A doctor blade head slides along a glass plate, pushed from behind by a bar; this part is its front-hand runner and closes that end of the slip pool. Measure forward from the bar's face, up from the glass and outward from the pool side. The blade is 6.35 mm thick, centred 8.5 mm forward; its end reaches 1.8 mm outward, and it slides up 6.5 mm. A cross bar 25.4 mm deep starts at the pushing face, with its underside 23.9 mm up and top 33.4 mm up. It is held by M3 screws 4.7, 12.7 and 20.7 mm forward, 5.7 mm outward. An M4 tow screw enters the rear face 14 mm up, 5.7 mm outward. Slip stands 14 mm deep to 37 mm forward. The push is up to 50 N here. Glass extends 25 mm outward and 117 mm forward. Make 50 yearly; the head is washed after use.

The runner's underside and the cross bar's seat decide the blade's height, so I mill this part from 9.525 mm 6061 bar.

It is 95 mm long, far longer than the cross bar, because a push above the glass tries to tip the head on its nose. The last 3 mm of the underside rises 1 mm, so the runner doesn't catch. From 33.4 mm just ahead of the cross bar the top slopes to 14 mm at the nose.

The blade slides in a channel 6.5 mm wide and 2 mm deep, which gives 0.15 mm of play in thickness and 0.2 mm at the end. The cross bar drops into a step 9.5 mm deep, against a small shoulder in front.

Three M3 threads go 5.4 mm down from that seat. They end above the M4 tow thread, which runs 9.5 mm in from the rear face. Both lines lie 5.7 mm outward, clear of the channel.

The part in build123d (millimetres):

```python
"""Front side plate."""

from build123d import *

GLASS_Z = 36
GLASS_T = 6
GLASS_TOP = GLASS_Z + GLASS_T
CARRIAGE_TOP = 50
ARM = 25.4
CHEEK_T = 9.525
CHEEK_L = 95
CHEEK_KNEE = 29
CHEEK_NOSE = 14
SKID_LEAD = (3, 1)
HEAD_H = CARRIAGE_TOP + ARM - GLASS_TOP
BRIDGE_W, BRIDGE_T, BRIDGE_SCREWS, SCREW_INSET = 25.4, 9.525, (4.7, 12.7, 20.7), 3.8
BRIDGE_Z = HEAD_H - BRIDGE_T
BLADE_X = 8.5
CHANNEL = 2
CHANNEL_W = 6.5
TOW_STUD = 8
TOW_Z = 14
UP = (0, 0, 1)
DOWN = (0, 0, -1)
RIGHT = (1, 0, 0)
BACK = (0, 1, 0)
ON_BASE = (Align.CENTER, Align.CENTER, Align.MIN)
CUT = Mode.SUBTRACT


def drilled(d, at, along, depth, **more):
    return dict(d=d, at=at, along=along, depth=depth, **more)


def tapped(m, at, along, depth, blind=False):
    return drilled(m, at, along, depth, tap=m, blind=blind)


def cheek_holes(side):
    y = side * (CHEEK_T - SCREW_INSET)
    return [tapped(3, (x, y, BRIDGE_Z), DOWN, 5.4, blind=True) for x in BRIDGE_SCREWS] + [tapped(4, (0, y, TOW_Z), RIGHT, TOW_STUD + 1.5, blind=True)]


def at(point, out=UP):
    """A place whose z axis points out."""
    return Location(Plane(origin=point, x_dir=BACK if out[0] else RIGHT, z_dir=out))


def slab(length, width, z0, z1, centre=(0, 0), mode=Mode.ADD):
    with Locations((*centre, z0)):
        Box(length, width, z1 - z0, align=ON_BASE, mode=mode)


def outline(points, plane=Plane.XY, corner=0):
    with BuildSketch(plane) as sketch:
        with BuildLine():
            Polyline(*points, close=True)
        make_face()
        if corner:
            fillet(sketch.vertices(), corner)
    return sketch.sketch


def drill(holes):
    for hole in holes:
        with Locations(at(hole["at"], hole["along"])):
            Cylinder(hole["d"] / 2, hole["depth"], align=ON_BASE, mode=CUT)
            if "countersink" in hole:
                Cone(hole["countersink"] / 2, 1, hole["countersink"] / 2 - 1, align=ON_BASE, mode=CUT)


CHEEK = [(0, 0), (CHEEK_L - SKID_LEAD[0], 0), (CHEEK_L, SKID_LEAD[1]), (CHEEK_L, CHEEK_NOSE), (CHEEK_KNEE, HEAD_H), (0, HEAD_H)]


def make_rear_side_plate():
    """Inner face at y = 0, skid at z = 0."""
    with BuildPart() as part:
        extrude(outline(CHEEK, Plane.XZ), CHEEK_T, dir=BACK)
        slab(2 * BRIDGE_W, 2 * CHEEK_T, BRIDGE_Z, HEAD_H, mode=CUT)  # seat of the bridge
        slab(CHANNEL_W, 2 * CHANNEL, 0, HEAD_H, (BLADE_X, 0), CUT)  # channel of the blade
        drill(cheek_holes(1))
    return part.part


with BuildPart() as part:
    mirror(make_rear_side_plate(), about=Plane.XZ)

result = part.part
```
